Clamping jaws grip a steel beam by its end plates while a robot welds it, and at the tailstock the welding current leaves the work through them. This part is the face of each jaw.

- The end plate's edge is 12 mm thick and 250 mm high with 14 mm corner radii. Its position along the beam varies by 3 mm each way.
- The jaw is painted steel, 20 mm thick, with two 9 mm holes, 95 mm above and 95 mm below the plate's middle and 4 mm to one side of it. M8 × 30 screws with 1.6 mm captive washers come from behind.
- The gap between jaw and end plate is 10 mm.
- Clamping force 4.4 kN; 136 A continuous.
- Spatter falls on it, and it will wear: a fitter changes it in place.
- 1,600 a year.

Copper conducts well, beds onto a rough steel edge and sheds spatter. The pad stays bare, since any coat would insulate it. For the same reason the jaw's face must be masked before painting where the pad sits, over 30 × 220 mm.

It is a plain 30 × 220 × 10 mm length sawn from bar, with two M8 threads tapped through. No other machining is needed, which suits a wear part made by the thousand.

The 220 mm height just fits the 222 mm of straight edge between the end plate's corner radii, so the pad bears over its full height. The 30 mm width covers the 12 mm edge at both ends of its play.

Contact is 12 × 220 mm less the two holes, about 2,540 mm², so 4.4 kN presses with 1.7 MPa.

The screws enter by 30 − 1.6 − 20 = 8.4 mm and stop 1.6 mm below the working face. No screw touches the work, even after some wear.

The part in build123d (millimetres):

```python
"""Jaw pad, drawn lying on its back: its height runs along y, z = 0 sits on the jaw and z = 10 meets the end plate.
The origin is midway between the screws, 4 mm to one side of the end plate's middle."""

import math
from collections import namedtuple
from functools import cache
from build123d import *

Holes = namedtuple("Holes", "name axis points mouth end d kind")
Seat = namedtuple("Seat", "name axis at mouth floor d cored fit", defaults=(0, False))
Groove = namedtuple("Groove", "name axis at mouth floor d")
EdgeBreak = namedtuple("EdgeBreak", "name axis outline mouth floor inside", defaults=(False,))
O = (0, 0)


def ring(pcd, count, start=0.0, at=O):
    """Points on a bolt circle."""
    turns = [math.radians(start + 360 * k / count) for k in range(count)]
    return tuple((at[0] + pcd / 2 * math.cos(a), at[1] + pcd / 2 * math.sin(a)) for a in turns)


def box(u0, u1, v0, v1, r=0):
    return [(u1 - r, v1 - r, r), (u0 + r, v1 - r, r), (u0 + r, v0 + r, r), (u1 - r, v0 + r, r)]


def square(du, dv, r=0, at=O):
    return box(at[0] - du / 2, at[0] + du / 2, at[1] - dv / 2, at[1] + dv / 2, r)


def disc(d, at=O):
    return [(*at, d / 2)]


PITCH = {3: 0.5, 4: 0.7, 5: 0.8, 6: 1, 8: 1.25, 10: 1.5, 12: 1.75, 16: 2, 20: 2.5}
TAP_DRILL = {3: 2.5, 4: 3.3, 5: 4.2, 6: 5, 8: 6.8, 10: 8.5, 12: 10.2, 16: 14, 20: 17.5}
LEAD_IN = 0.5
EDGE_BREAK = 0.4  # a milled chamfer, not used on this pad: its sawn edges are filed by hand, and drawn square
JAW_PAD = (30, 220)
JAW_PAD_T = 10
JAW_PAD_PITCH = 190
JAW_PAD_HOLES = [Holes("threads", "Z", ring(JAW_PAD_PITCH, 2, 90), JAW_PAD_T, 0, 8, "tapped through")]
WAY = {"X": Vector(1, 0, 0), "Y": Vector(0, 1, 0), "Z": Vector(0, 0, 1)}
CUT = Mode.SUBTRACT
HANGING = (Align.CENTER, Align.CENTER, Align.MAX)


def level(axis, h):
    """The sketch plane across an axis at the coordinate h."""
    return {"X": Plane.YZ.offset(h), "Y": Plane.XZ.offset(-h), "Z": Plane.XY.offset(h)}[axis]


def spot(axis, at, h):
    return Vector({"X": (h, *at), "Y": (at[0], h, at[1]), "Z": (*at, h)}[axis])


def toward(axis, at, h, sign=1):
    """A place whose z runs along the axis, or against it."""
    return Location(Plane(spot(axis, at, h), x_dir=WAY["Y" if axis == "X" else "X"], z_dir=WAY[axis] * sign))


def strands(outline):
    """The straight runs of an outline, each from one circle to the next."""
    runs = []
    for (u0, v0, r0), (u1, v1, r1) in zip(outline, [*outline[1:], outline[0]]):
        heading = math.atan2(v1 - v0, u1 - u0) - math.asin((r1 - r0) / math.hypot(u1 - u0, v1 - v0))
        out = Vector(math.sin(heading), -math.cos(heading))
        runs.append((Vector(u0, v0) + out * r0, Vector(u1, v1) + out * r1))
    return runs


def sketch(plane, outline):
    with BuildSketch(plane) as drawn:
        if len(outline) == 1:
            with Locations(outline[0][:2]):
                Circle(outline[0][2])
        else:
            runs = strands(outline)
            with BuildLine():
                for (start, end), (onward, _) in zip(runs, [*runs[1:], runs[0]]):
                    Line(start, end)
                    if (onward - end).length > 1e-6:
                        TangentArc(end, onward, tangent=end - start)
            make_face()
    return drawn.sketch


def slab(outline, h0, h1, axis="Z", mode=Mode.ADD, draft=0):
    """Extrudes an outline from h0 to h1; with draft it narrows on the way."""
    face, way = sketch(level(axis, h0), outline).face(), WAY[axis] * math.copysign(1, h1 - h0)
    return extrude(face if face.normal_at().dot(way) > 0 else -face, abs(h1 - h0), taper=draft, mode=mode)


def rod(d, h0, h1, axis="Z", at=O, mode=Mode.ADD, draft=0):
    return slab(disc(d, at), h0, h1, axis, mode, draft)


def turned(profile, axis="Z", at=O, mode=Mode.ADD):
    """Revolves a closed profile about an axis."""
    across = WAY["Y" if axis == "X" else "X"]
    with BuildSketch(Plane(spot(axis, at, 0), x_dir=across, z_dir=across.cross(WAY[axis]))) as half:
        Polygon(*[(d / 2, h) for d, h in profile], align=None)
    return revolve(half.sketch, Axis(spot(axis, at, 0), WAY[axis]), mode=mode)


def bores(points, d, mouth, end, axis="Z", mode=CUT):
    with Locations(*[toward(axis, p, mouth, math.copysign(1, mouth - end)) for p in points]):
        Cylinder(d / 2, abs(mouth - end), align=HANGING, mode=mode)


def pilot(holes):
    """Diameter and depth of the drilled hole under a thread or a reamed fit."""
    depth = abs(holes.mouth - holes.end)
    return (TAP_DRILL[holes.d], depth + 2 * PITCH[holes.d]) if "tapped" in holes.kind else (round(holes.d) - (0.2 if holes.d <= 13 else 0.5), depth + 1)


def machine(cuts):
    """Takes faces, seats, pockets and holes out of the piece in hand."""
    for cut in cuts:
        if isinstance(cut, Holes):
            bores(cut.points, cut.d, cut.mouth, cut.end, cut.axis)
            if cut.kind == "tapped":
                d, depth = pilot(cut)
                bores(cut.points, d, cut.mouth, cut.mouth + math.copysign(depth, cut.end - cut.mouth), cut.axis)
        elif isinstance(cut, Seat):
            lead = [(cut.d + 2 * LEAD_IN, cut.mouth), (cut.d, cut.mouth + math.copysign(LEAD_IN, cut.floor - cut.mouth))] if cut.fit else [(cut.d, cut.mouth)]
            turned([(0, cut.mouth), *lead, (cut.d, cut.floor), (0, cut.floor)], cut.axis, cut.at, CUT)
        elif isinstance(cut, Groove):
            rod(cut.d, cut.mouth, cut.floor, cut.axis, cut.at, CUT)
        elif isinstance(cut, EdgeBreak):
            rim = sketch(level(cut.axis, cut.mouth), cut.outline).wire()
            chamfer([edge for edge in edges() if rim.distance_to(edge @ 0.5) < 1e-3], EDGE_BREAK)
        else:
            slab(cut.outline, cut.mouth, cut.floor, cut.axis, CUT)


def plate(outline, t, *holes, windows=(), cuts=()):
    """A flat piece on z = 0; each set of holes is (points, diameter)."""
    with BuildPart() as piece:
        slab(outline, 0, t)
        for points, d in holes:
            bores(points, d, t, 0)
        for window in windows:
            slab(window, 0, t, mode=CUT)
        machine(cuts)
    return piece.part


@cache
def make_jaw_pad():
    return plate(square(*JAW_PAD), JAW_PAD_T, cuts=JAW_PAD_HOLES)


result = make_jaw_pad()
```
